The low-voltage supplies and the switchgear of a laser marker sit in one box on the back of its tower: nine units, 2.4 kg together, the largest 215 x 115 mm and the deepest 97 mm, each held by two M4 screws. Counted from the middle of its back, four M6 screws hold it to two posts at ±180 mm across and ±137 mm up; the posts' outer edges are 480 mm apart. Seen from behind the tower, facing the lid, the right side takes a 15-pin and a 25-pin D-sub socket, a C14 inlet, a key switch for a 22.3 mm hole and a 16 mm interlock socket. Ten cables come in from above through a split frame with screws 176 mm apart, which needs an opening of 160 x 24 mm. A lid with a foam gasket closes the front and is screwed from above and below with M4. Workshop dust must stay out, and the box must be earthed. 40 a year.

Forty boxes a year suit bent sheet. I cut one blank of 2 mm DC01 steel and fold four sides up into a tray 420 x 300 x 110 mm. Inside the back wall 108 mm of depth remain, which leaves 11 mm in front of the deepest unit for wires.

Each bend ends in a 5 mm relief, and the sides meet edge to edge at the corners. The corners are welded shut against dust, and the open rim gives the gasket a continuous edge.

A thread in 2 mm sheet would hold an M4 screw by fewer than three turns. So 24 clinch nuts are pressed in: 18 for the units, two for the cable frame and four for the lid. The units can then be changed from the front with the box on the tower.

Socket openings are laser-cut with the blank. A 5.5 mm hole in the back takes the earth stud. The box is powder coated, and the warmth inside with its lid closed is to be tested.

CAD program (CadQuery, mm):

```python
"""Junction box, from the middle of its back. REAR (+y) is the machine's rear: the box opens that way, toward its lid, and the sockets are on -x."""

import cadquery as cq

BOTH = (-1, 1)


def grid(a, b):
    """The four corners of a rectangle a x b about its middle."""
    return [(i * a / 2, j * b / 2) for i in BOTH for j in BOTH]


CLEAR = {3: 3.4, 4: 4.5, 5: 5.5, 6: 6.6, 8: 9}  # ISO 273 medium
EDGE_BREAK = 0.3  # brushed by hand on the open cut edges of pieces too large to tumble
CLINCH_HOLE = 5.4
CELL = 40
TOWER_W = 480
POST = 2 * CELL
POST_X = (TOWER_W - POST) / 2
GUIDE_X = POST_X - CELL / 2
SEAM = 0.3
BOX_W = 420
BOX_H = 300
BOX_D = 110
BOX_T = 2
BOX_R = 2
BOX_RELIEF = 5
BOX_HOLES, LID_HOLES, LID_HOLE_Y = grid(2 * GUIDE_X, 274), (-150, 150), 99
GEAR = {  # width, height, depth, and place on the back wall
    "Breaker": (36, 81, 70, -125, 60), "Contactor": (45, 78, 85, -65, 60), "Fuse block": (24, 60, 45, -20, 60), "Terminal strip": (66, 44, 30, 34, 60),
    "Stepper driver": (118, 76, 34, 133, 60), "Mains filter": (50, 60, 30, -115, -72), "Control supply": (18, 90, 55, -75, -72),
    "Lift supply": (30, 129, 97, -42, -66), "Drive supply": (215, 115, 30, 90, -68)}
GEAR_EAR = 6
SOCKETS = {  # IEC 60807-3 and IEC 60320
    "DA-15": dict(flange=(39.1, 12.5), cut=(29, 11.6), apart=33.3, shell=(27.5, 10.7), mouth=(25.3, 8.4)),
    "DB-25": dict(flange=(53, 12.5), cut=(42.7, 11.6), apart=47, shell=(41.3, 10.7), mouth=(39, 8.4)),
    "C14": dict(flange=(50, 44), cut=(27.7, 40.2), apart=40, shell=(27, 39.5), mouth=(24, 16))}
SOCKET_R, START_Z, START_HOLE, INTERLOCK_Z, INTERLOCK_HOLE, PANEL_Y = 2, 100, 22.3, 45, 16.3, 55
SOCKETS_AT = {"DA-15": (30, -25), "DB-25": (80, -25), "C14": (PANEL_Y, -95)}
ENTRY_CUT = (160, 24)
ENTRY_HOLES = 176
ENTRY_X = -20
BOX_EARTH = (-150, -60)


def gear_screws(name):
    _, high, _, x, z = GEAR[name]
    return [(x, z + end * (high / 2 + GEAR_EAR)) for end in BOTH]


def channel(plane, wide, deep, length):
    """A bent channel of the box's sheet: its back on y = 0, its legs toward +y."""
    out, inner, r = wide / 2, wide / 2 - BOX_T, BOX_R + BOX_T
    return (
        cq.Workplane(plane)
        .moveTo(-out, deep)
        .vLineTo(r)
        .tangentArcPoint((r, -r))
        .hLineTo(out - r)
        .tangentArcPoint((r, r))
        .vLineTo(deep)
        .hLineTo(inner)
        .vLineTo(r)
        .tangentArcPoint((-BOX_R, -BOX_R))
        .hLineTo(r - out)
        .tangentArcPoint((-BOX_R, BOX_R))
        .vLineTo(deep)
        .close()
        .extrude(length / 2, both=True)
    )


def bent_tray(wide, high, deep):
    """Four flanges, relieved at their bends, that meet edge to edge at the corners."""
    flanges = cq.Workplane("XZ", origin=(0, BOX_RELIEF, 0))
    sides = (
        flanges.pushPoints([(side * (wide - BOX_T) / 2, 0) for side in BOTH])
        .rect(BOX_T, high - 2 * (BOX_T + SEAM))
        .extrude(BOX_RELIEF - deep)
    )
    ends = (
        flanges.pushPoints([(0, side * (high - BOX_T) / 2) for side in BOTH])
        .rect(wide - BOX_T, BOX_T)
        .extrude(BOX_RELIEF - deep)
    )
    return (
        channel("XY", wide, deep, high - 2 * BOX_RELIEF)
        .union(channel("ZY", high, deep, wide - 2 * BOX_RELIEF))
        .union(sides)
        .union(ends)
    )


def back_holes(points, d):
    return cq.Workplane("XZ").pushPoints(points).circle(d / 2).extrude(-BOX_T)


brushed = True

# from the middle of its back; its corners are welded shut
tray = bent_tray(BOX_W, BOX_H, BOX_D)
if brushed:
    tray = tray.faces(">Y").edges().filter(lambda edge: edge.Length() > 2 * BOX_T).chamfer(EDGE_BREAK)
tray = (
    tray.cut(back_holes(BOX_HOLES, CLEAR[6]))
    .cut(back_holes([point for name in GEAR for point in gear_screws(name)], CLINCH_HOLE))
    .cut(back_holes([BOX_EARTH], CLEAR[5]))
)

panel = cq.Workplane("YZ", origin=(-BOX_W / 2, 0, 0))
for name, socket in SOCKETS.items():  # D-sub DA-15 and DB-25, IEC 60320 C14
    y, z = SOCKETS_AT[name]
    long, across = socket["cut"]
    apart = socket["apart"]
    tray = tray.cut(panel.center(y, z).rect(across, long).extrude(BOX_T).edges("|X").fillet(SOCKET_R))
    if name == "C14":
        screws = panel.pushPoints([(y, z + end * apart / 2) for end in BOTH]).circle(CLEAR[3] / 2)
    else:
        screws = panel.center(y, z).slot2D(apart + CLEAR[3], CLEAR[3], 90)
    tray = tray.cut(screws.extrude(BOX_T))
for z, d in ((START_Z, START_HOLE), (INTERLOCK_Z, INTERLOCK_HOLE)):
    tray = tray.cut(panel.center(PANEL_Y, z).circle(d / 2).extrude(BOX_T))

entry = cq.Workplane("XY", origin=(ENTRY_X, PANEL_Y, BOX_H / 2 - BOX_T))
tray = tray.cut(entry.rect(*ENTRY_CUT).extrude(BOX_T))
tray = tray.cut(entry.pushPoints([(end * ENTRY_HOLES / 2, 0) for end in BOTH]).circle(CLINCH_HOLE / 2).extrude(BOX_T))
tray = tray.cut(
    cq.Workplane("XY")
    .pushPoints([(x, LID_HOLE_Y) for x in LID_HOLES])
    .circle(CLINCH_HOLE / 2)
    .extrude(BOX_H / 2, both=True)
)

result = tray
```
